- Guiding link of a gripper finger: keeps the fingertip upright and houses the spring that opens the finger.
- Datum: root pivot, z along the link. It swings 43.8° outward from upright.
- Root: 5 mm pin between cheeks, link width 24 mm. Two flanged bushes, 6 mm outside; one is 5.5 mm long in the link, the other 14.5 mm, and its free length carries the spring.
- Spring: coil up to 12.1 mm long and 9.2 mm across, around the root pin. One leg presses on the link's inner face between z = 7.5 and 9.3, with 146 N mm at most.
- Tip pivot at z = 65: 4 mm pin, two bushes 5.5 mm outside, 5.25 mm long in the link, with a 12.5 mm wide fingertip between them.
- Pull along the link: 420 N at most.
- Quantity: 800 a year.

The pull is small for the section: two rails of 4 x 5.5 mm carry 420 / 44 = 10 MPa. What shapes this link is the spring at one end and the fingertip at the other.

The root is forked, with a 13 mm gap for the 12.1 mm coil. Sides of 5.5 mm remain, the length of a bush seat. The gap ends 7.5 mm above the pivot. From there to the window at 12 mm a solid bridge joins the rails, and the spring's leg rests on it. At the top another 13 mm fork takes the fingertip with 0.25 mm on each side.

The link is milled from 7075-T6, with a 16 mm window to save mass. Outline and both eyes are bored in one set-up: the 65 mm between pivots must be exact, or the fingertip tilts as it moves.

The model, in build123d:

```python
"""Inner link."""

from collections import namedtuple
from math import acos, asin, cos, degrees, radians, sin
from build123d import *

LEAD_IN = 0.3  # chamfer of seams and hole mouths
CORNER_R = 3.5  # panel's default, not used here: this link's inside corners are WINDOW_R
STROKE, LINK_L = 90, 65
SWING = degrees(asin(STROKE / 2 / LINK_L))  # the links stand upright when closed
LINK_W, LINK_T, EYE_R, NECK_R = 24, 5.5, 5.25, 8
WINDOW_W, WINDOW_R = 16, 2.5
INNER_WINDOW, INNER_FORK = (12, 44.5), 50
FORK_W = 13
FINGER_EDGE = 0.5  # chamfer of links and fingertips
EYE_BUSH_D = 5.5
BUSH_D = 6
SPRING_FORK = 7.5
LEVER_L = 12
LEVER_R = 3.5
LEVER_X, LEVER_Z = LEVER_L * cos(radians(SWING / 2)), LEVER_L * sin(radians(SWING / 2))
SCREW_D = 8
LEAD = 1.5
PITCH = {2: 0.4, 2.5: 0.45, 3: 0.5, 4: 0.7, 5: 0.8, 6: 1, SCREW_D: LEAD}
DRILL_POINT = 0.3  # height of a 118 degree point, in diameters
BACK = (0, 1, 0)
Holes = namedtuple("Holes", "kind d depth at way through mouth", defaults=(False, LEAD_IN))
LINK_BORES = [Holes("ream", d, LINK_W, [(0, -LINK_W / 2, z)], BACK, True) for d, z in ((BUSH_D, 0), (EYE_BUSH_D, LINK_L))]


def pilot(holes):
    """Size and full depth of the drill that goes ahead of a tap or reamer."""
    if holes.kind == "tap":
        pitch = PITCH[holes.d]
        return round(holes.d - pitch, 2), holes.depth + (1.6 if holes.mouth == 0 else 3) * pitch
    if holes.kind == "ream":
        return round(holes.d - 0.2, 1), holes.depth + 0.6
    return holes.d, holes.depth


def far_mouths(holes):
    """The same through holes, seen from their other end."""
    way = Vector(holes.way)
    return holes._replace(at=[tuple(Vector(p) + way * holes.depth) for p in holes.at], way=tuple(-way))


def drill(*sets):
    """Hole feature: cuts each set of holes, with mouth chamfer and drill point, from the part being built."""
    for holes in sets:
        r, (core, deep) = holes.d / 2, pilot(holes)
        section = [(0, 0), (r + holes.mouth, 0), (r, holes.mouth), (r, holes.depth)]
        if holes.through or holes.kind == "flat":
            section += [(0, holes.depth)]
        else:
            section += [(core / 2, holes.depth), (core / 2, deep), (0, deep + DRILL_POINT * core)]
        for mouth in holes.at:
            revolve(Plane(mouth, z_dir=holes.way) * half_section(section), Axis(mouth, holes.way), mode=Mode.SUBTRACT)


def half_section(points):
    """A turned section through (radius, z) points."""
    with BuildSketch(Plane.XZ) as sketch:
        Polygon(*dict.fromkeys(points), align=None)
    return sketch.sketch


def panel(plane, u, v, r=CORNER_R):
    """A rectangle with round corners; u and v are each a centred width or a (from, to) pair."""
    (u0, u1), (v0, v1) = (s if isinstance(s, tuple) else (-s / 2, s / 2) for s in (u, v))
    with BuildSketch(plane) as sketch:
        with Locations(((u0 + u1) / 2, (v0 + v1) / 2)):
            Rectangle(u1 - u0, v1 - v0)
        if r:
            fillet(sketch.vertices(), r)
    return sketch.sketch


def tangent_band(a, ra, b, rb):
    """The corners of the band that joins two circles along their outer tangents."""
    a, b = Vector(a), Vector(b)
    spread = degrees(acos((ra - rb) / (b - a).length))
    left, right = ((b - a).normalized().rotate(Axis.Z, s * spread) for s in (1, -1))
    return [a + left * ra, a + right * ra, b + right * rb, b + left * rb]


def link_outline(lever=False):
    with BuildSketch(Plane.XZ) as sketch:
        Rectangle(LINK_T, LINK_L, align=(Align.CENTER, Align.MIN))
        with Locations((0, 0), (0, LINK_L)):
            Circle(EYE_R)
        if lever:
            Polygon(*tangent_band((0, 0), EYE_R, (-LEVER_X, -LEVER_Z), LEVER_R), align=None)
            with Locations((-LEVER_X, -LEVER_Z)):
                Circle(LEVER_R)
        fillet([v for v in sketch.vertices() if abs(abs(v.X) - LINK_T / 2) < 0.01], NECK_R)
    return sketch.sketch


RUN_OUT = 8
SPRING_POCKET = panel(Plane.YZ, FORK_W, (-RUN_OUT, SPRING_FORK), WINDOW_R)


def link_openings(window, fork):
    return [panel(Plane.YZ, WINDOW_W, window, WINDOW_R), panel(Plane.YZ, FORK_W, (fork, LINK_L + RUN_OUT), WINDOW_R)]


with BuildPart() as link:
    extrude(link_outline(), LINK_W / 2, both=True)
    chamfer(link.faces().filter_by(Axis.Y).edges(), FINGER_EDGE)
    for opening in (*link_openings(INNER_WINDOW, INNER_FORK), SPRING_POCKET):
        extrude(opening, EYE_R + 1, both=True, mode=Mode.SUBTRACT)
    drill(*LINK_BORES, *map(far_mouths, LINK_BORES))

result = link.part
```
